- **Purpose:** holds the servo of a robot joint and fixes it to the end of a link.
- **Datum:** the joint's axis is z, with z = 0 at the servo's mid-height. The link lies toward −x.
- **Servo:** x from −45 to 15, y ±15, z ±29 mm. Both end faces have M3 threads 7 mm deep at x = −39 and −23, y = ±10. It must slide in from +x.
- **Horn and idler:** turn on the joint's axis, one at each end of the servo, and come in with it. Each is a 32 mm disc from z = ±33 to ±37, on a hub up to 17 mm across that starts at z = ±30.
- **Link face:** at x = −53, with four M3 threads on a 24 mm square and two 4 mm pins 24 mm apart, standing out 3 mm. Some joints need the bracket turned by 90° on this face.
- **Moving fork:** its arms pass at z = ±36. At 90° of swing its block comes to y = ±24.
- **Torque about z:** 6 N m lasting, 14.7 N m at stall.
- **Environment:** dry.
- **Yearly need:** 35.

A U of 2.5 mm 5052 sheet does this with two bends and no tooling: laser cut, bent, then drilled in a jig for the pins. Three of the seven are anodised black.

The legs stand 58.3 mm apart, 0.3 mm wider than the servo. It slides in freely, and its eight screws spring the legs shut. The outer faces lie at z = ±31.65, so button heads still clear the fork. The legs end at x = −18, 2 mm short of the discs' rims. At 36 mm wide, the part stays 6 mm inside the fork's block.

Torque runs down the legs edgewise: 3 N m on 36 × 2.5 mm, less two screw holes, is about 7 MPa. The base is twisted between the legs and its screws: 3 × 3 N m / (36 × 2.5² mm³) is 40 MPa in shear, and 98 MPa at stall, so it is the place to watch in a stall test.

The base has four pin holes, two on each centre line, so the same bracket fits upright or turned. It also has a 12 mm window, and each leg a 9 mm eye.

The part in CadQuery (millimetres):

```python
"""Servo bracket."""

import cadquery as cq

M3_CLEAR = 3.4
FACE_SQUARE = 24  # every link end: four M3 on a square, so that it fits a quarter turn round
FACE_HOLES = [(u * FACE_SQUARE / 2, v * FACE_SQUARE / 2) for u in (-1, 1) for v in (-1, 1)]
DOWEL_D = 4
FACE_DOWELS = [(s * FACE_SQUARE / 2, 0) for s in (-1, 1)]  # two locate and clock each link end
SERVO_H = 58
SERVO_TOP = SERVO_H / 2
LUG_HOLES = [(x, y) for x in (-39, -23) for y in (-10, 10)]  # threaded bushes in both faces of a joint servo
BRACKET_T, BRACKET_W, BRACKET_BASE, BRACKET_TIP, BRACKET_CORNER = 2.5, 36, 53, 18, 6
BRACKET_EYE_X, BRACKET_EYE_D, BRACKET_WINDOW = -31, 9, 12
BRACKET_PLAY = 0.3  # lets the servo in, led by the bevels of its case; the screws spring the legs shut
BRACKET_IN = SERVO_TOP + BRACKET_PLAY / 2
BRACKET_DOWELS = FACE_DOWELS + [(v, u) for u, v in FACE_DOWELS]

outer = BRACKET_IN + BRACKET_T

inside = (
    cq.Workplane("XY", origin=(BRACKET_T - BRACKET_BASE, 0, 0))
    .box(BRACKET_BASE, 2 * BRACKET_W, 2 * BRACKET_IN, centered=(False, True, True))
    .edges("|Y").edges("<X").fillet(BRACKET_T)
)

bracket = (
    cq.Workplane("XY", origin=(-BRACKET_BASE, 0, 0))
    .box(BRACKET_BASE - BRACKET_TIP, BRACKET_W, 2 * outer, centered=(False, True, True))
    .edges("|Y").edges("<X").fillet(2 * BRACKET_T)
    .cut(inside)
    .edges("|Z").edges(">X").fillet(BRACKET_CORNER)
)

# eye and lug holes, through both legs
bracket = (
    bracket.copyWorkplane(cq.Workplane("XY", origin=(0, 0, outer)))
    .pushPoints([(BRACKET_EYE_X, 0)]).hole(BRACKET_EYE_D)
    .pushPoints(LUG_HOLES).hole(M3_CLEAR)
)

# window, screws and dowels of the base
bracket = (
    bracket.copyWorkplane(cq.Workplane("YZ", origin=(BRACKET_T - BRACKET_BASE, 0, 0)))
    .pushPoints([(0, 0)]).hole(BRACKET_WINDOW)
    .pushPoints(FACE_HOLES).hole(M3_CLEAR)
    .pushPoints(BRACKET_DOWELS).hole(DOWEL_D)
)

result = bracket
```
